A toy dinosaur wears the broken top of its egg, and a child presses on it to start the toy. Measured from the centre of the dinosaur's 42.6 mm ball head, the egg's tip lies 24.5 mm up and the broken edge has eight equal waves with low points on the x and y axes, 58 to 66 mm across and 5 to 10 mm up, to match the egg below; the head's two halves meet on the plane y = 0, a 2.2 mm screw crosses the centre along y between two bosses 1.7 mm apart, and the crown may be opened within 15 mm along x and 17 mm along y. It must take 100 N down on the tip and 90 N of pull anywhere on its edge, indoors, in 200,000 toys a year.

The hard case is the pull on the edge: 90 N at 33 mm from the axis, against supports about 21 mm apart, gives a couple of roughly 140 N at the crown and at the screw. A plain tongue would bend, so the post is an H: a tongue 13 mm wide and 1.7 mm thick, with 0.9 mm flanges on its edges. The flanges spread from 2 mm each side at the bottom to about 8 mm at the dome, following the bending moment. The tongue fills the gap between the bosses and has a 2.5 mm hole for the screw.

The press takes another way. A ring of 10.5 mm inner radius, cut to the head's sphere, sits on the crown, and ribs tie it to the post.

I mould it in ABS with a 1.5 mm dome. The mould parts on the wavy cone of the edge, which is rounded by 0.55 mm for fingers; one side pin forms the screw hole.

The model, in build123d:

```python
"""Cap. Origin: the centre of the head, where the head screw passes through the tongue.
Tongue and cheeks make an H-post. It bears in the crown and between the screw's bosses, so a pull on the rim doesn't prise at the screw"""

from math import cos, pi, radians, sqrt, tan
from build123d import *

WALL = 1.5
RIB = 1.1
DRAFT = 0.6
SLOPE = tan(radians(DRAFT))
CLEARANCE_D = 2.5
EGG_R = 45
SEAM_Z = 36
DOME_HEIGHT = 64  # from the seam to the tip of the closed egg
DOME = [(EGG_R, 0), (44, 39.5), (24.5, DOME_HEIGHT), (0, DOME_HEIGHT)]  # Bezier poles: radius, height over the seam
WAVES = 8
CRACK_APEX = 24  # the wavy crack lies on a cone with its tip this far over the seam
CRACK_ANGLE, CRACK_SWING = 53, 4.5
CRACK_RISES = (10, 44)  # over the cone's tip: one inside the wall and one outside
RIM_RADIUS = 0.55
CAP_LIFT = 30
STROKE = 25
FLOOR_Z = 8  # floor inside the toy's gearbox, over the ground
RACK_HEIGHT = 39
RACK_Z = FLOOR_Z + STROKE
DECK_Z = RACK_Z + RACK_HEIGHT  # underside of the deck that the dinosaur sits on
FIGURE_Z = DECK_Z + WALL
HEAD_R, HEAD_HEIGHT = 21.3, 32
TONGUE_WIDTH, TONGUE_THICKNESS, TONGUE_BELOW = 13, 1.7, 6
CHEEK_THICKNESS, CHEEK_TIP, CHEEK_ROOT = 0.9, 2, 9  # flanges on the tongue's edges; how far they stand out at its end and at the dome
CAP_RING_R = 10.5
HEAD_Z = FIGURE_Z + HEAD_HEIGHT


def egg_form(poles, inset):
    """One half of the egg as a solid of revolution, inset from its outside and closed at the seam."""
    curve, seam = Edge.make_bezier(*poles), max(poles)[1]
    points = [curve @ (k / 20) + (curve % (k / 20)).rotate(Axis.Z, 90) * inset for k in range(21)]
    points = [(round(p.X, 4), seam if abs(p.Y - seam) < 0.1 else p.Y) for p in points]
    with BuildPart() as form:
        with BuildSketch(Plane.YZ.rotated((0, 0, 20))):
            with BuildLine():
                Spline(points, tangents=(curve % 0, curve % 1), tangent_scalars=(1, 1))
                Polyline(points[-1], (0, seam), points[0])
            make_face()
        revolve(axis=Axis.Z)
    return form.part


def dome(inset=0):
    """The top of the egg, standing on z = 0."""
    return egg_form(DOME, inset)


def crack():
    """The wavy cone that parts the cap from the egg, square to the wall; heights as in dome()."""
    steps = 8 * WAVES
    with BuildPart() as cone:
        for rise in CRACK_RISES:
            with BuildSketch(Plane.XY.offset(CRACK_APEX + rise)):
                with BuildLine():
                    reach = [rise * tan(radians(CRACK_ANGLE + CRACK_SWING * cos(2 * pi * WAVES * k / steps))) for k in range(steps)]
                    Spline([Vector(0, r).rotate(Axis.Z, 360 * k / steps) for k, r in enumerate(reach)], periodic=True)
                make_face()
        loft(ruled=True)
    return cone.part


def pin(diameter, start, end, mode=Mode.ADD, draft=DRAFT):
    """A round boss or core pin along the local Z. It has the diameter at start and narrows toward end; a negative draft widens it."""
    radii = [diameter / 2, diameter / 2 - abs(end - start) * tan(radians(draft))][:: 1 if end > start else -1]
    with Locations((0, 0, (start + end) / 2)):
        if draft:
            Cone(*radii, abs(end - start), mode=mode)
        else:
            Cylinder(diameter / 2, abs(end - start), mode=mode)


def hole(diameter, start, end, lead_in=0, draft=0):
    """A hole along the local Z, chamfered at start."""
    pin(diameter, start, end, Mode.SUBTRACT, draft)
    if lead_in:
        pin(diameter + 2 * lead_in, start, start + (lead_in + 0.05) * (1 if end > start else -1), Mode.SUBTRACT, 45)


CAP_SEAM = SEAM_Z + CAP_LIFT - HEAD_Z  # where the dome's foot lies under the cap's origin

lowered, tip = Pos(0, 0, CAP_SEAM), CAP_SEAM + DOME_HEIGHT
with BuildPart() as post:
    with BuildSketch(Plane.XY.offset(-TONGUE_BELOW)):
        Rectangle(TONGUE_WIDTH, TONGUE_THICKNESS - 2 * SLOPE * TONGUE_BELOW)
        with GridLocations(TONGUE_WIDTH, 1, 2, 1):
            Rectangle(CHEEK_THICKNESS, 2 * CAP_RING_R)
    extrude(amount=tip + TONGUE_BELOW, taper=-DRAFT)
    with BuildSketch(Plane.YZ):
        Polygon((-CHEEK_TIP, -TONGUE_BELOW), (CHEEK_TIP, -TONGUE_BELOW), (CHEEK_ROOT, tip), (-CHEEK_ROOT, tip), align=None)
    extrude(amount=TONGUE_WIDTH, both=True, mode=Mode.INTERSECT)
with BuildPart() as fittings:  # the ring that sits on the head, and the ribs that tie the post to it
    with BuildSketch(Plane.XY.offset(HEAD_R / 2)):
        Rectangle(2 * CAP_RING_R + RIB, CHEEK_THICKNESS)
        with GridLocations(TONGUE_WIDTH, 1, 2, 1):
            Rectangle(CHEEK_THICKNESS, 2 * sqrt((CAP_RING_R + RIB / 2) ** 2 - (TONGUE_WIDTH / 2) ** 2) - CHEEK_THICKNESS / 2)
        Circle(CAP_RING_R + RIB / 2, mode=Mode.INTERSECT)
    extrude(amount=tip - HEAD_R / 2, taper=-DRAFT)
    with BuildPart():
        pin(2 * (CAP_RING_R + RIB), HEAD_R / 2, tip, draft=-DRAFT)
        pin(2 * CAP_RING_R, HEAD_R / 2, tip, Mode.SUBTRACT)
    Sphere(HEAD_R, mode=Mode.SUBTRACT)
    add(post.part)
    add(lowered * dome(WALL / 2), mode=Mode.INTERSECT)
with BuildPart() as cap:
    add(lowered * dome())
    add(lowered * dome(WALL), mode=Mode.SUBTRACT)
    add(lowered * crack(), mode=Mode.INTERSECT)
    fillet([e for e in cap.edges() if e.length > 2 * EGG_R], RIM_RADIUS)
    add(fittings.part)
    with Locations(Plane.XZ):
        hole(CLEARANCE_D, -TONGUE_THICKNESS, TONGUE_THICKNESS)

result = cap.part
```
